In an oil-immersed breaker, a toggle holds three contacts shut by pushing on a lever fixed to their common shaft. Design the lever, including how far the shaft may open.

Origin on the shaft's axis, x level, y up, breaker closed. The shaft is 12 mm in diameter here. The toggle's 5 mm pin is 35 mm out at 150° from x, and pushes square to that radius with 265 N. Its two links stand 8.4 mm apart, and the lever goes between them. To open, the shaft turns 15.8° clockwise in about 20 ms and must then be stopped by a fixed steel sleeve, 12 mm in diameter, centred at x 32, y -20.5. A 4 mm spring pin, 26 mm long, is available to fix lever to shaft. 1,000 breakers a year.

The toggle gives 265 N × 35 mm = 9.3 N m, and the links leave 8.4 mm. So the lever is 8 mm plate with 0.2 mm of play on each side.

One arm, 12 mm wide, runs at 150° to the toggle's pin. At the edge of the hub it bends with 5.8 N m, about 30 MPa. The other arm is a heel along x, 10 mm wide. After 15.8° its lower edge lies on the sleeve, 36 mm from the axis; the heel's end is centred at 42 mm, so it lands on the straight edge and not on the tip.

The hub is 26 mm across, the length of the spring pin. The pin crosses it at 70°, between the two arms, with 2 mm of steel on each side of its hole. S355 gives some reserve for the blow at the stop. The profile is laser-cut, cross-drilled, reamed for shaft and pin, and zinc plated.

The model, in build123d:

```python
"""Drive lever. The toggle pushes its arm, and its heel ends the opening."""

from build123d import *

ARM_H = 10
CROSSBAR_END_D = 12
LEVER_L = 35
HEEL_L = 42
TOGGLE_TILT = 60
HUB_D = 26
LEVER_T = 8
LINK_W = 12
PIN_D = 5
CROSS_PIN_D = 4


def swung(point, angle, about=(0, 0)):
    """A point of a plane, turned anticlockwise about another."""
    v = (Vector(point) - Vector(about)).rotate(Axis.Z, angle) + Vector(about)
    return v.X, v.Y


LEVER_DOWEL = Rot(0, 0, 70) * Rot(0, 90, 0)


def limb(length, wide, angle=0):
    """A round-ended arm from the origin."""
    with BuildSketch() as arm:
        with Locations(swung((length / 2, 0), angle)):
            SlotCenterToCenter(length, wide, rotation=angle)
    return arm.sketch


with BuildPart() as lever:
    with BuildSketch():
        add([limb(LEVER_L, LINK_W, TOGGLE_TILT + 90), limb(HEEL_L, ARM_H)])
        Circle(HUB_D / 2)
    extrude(amount=LEVER_T / 2, both=True)
    Hole(CROSSBAR_END_D / 2)
    with Locations(swung((0, LEVER_L), TOGGLE_TILT)):
        Hole(PIN_D / 2)
    with Locations(LEVER_DOWEL):
        Hole(CROSS_PIN_D / 2)

result = lever.part
```
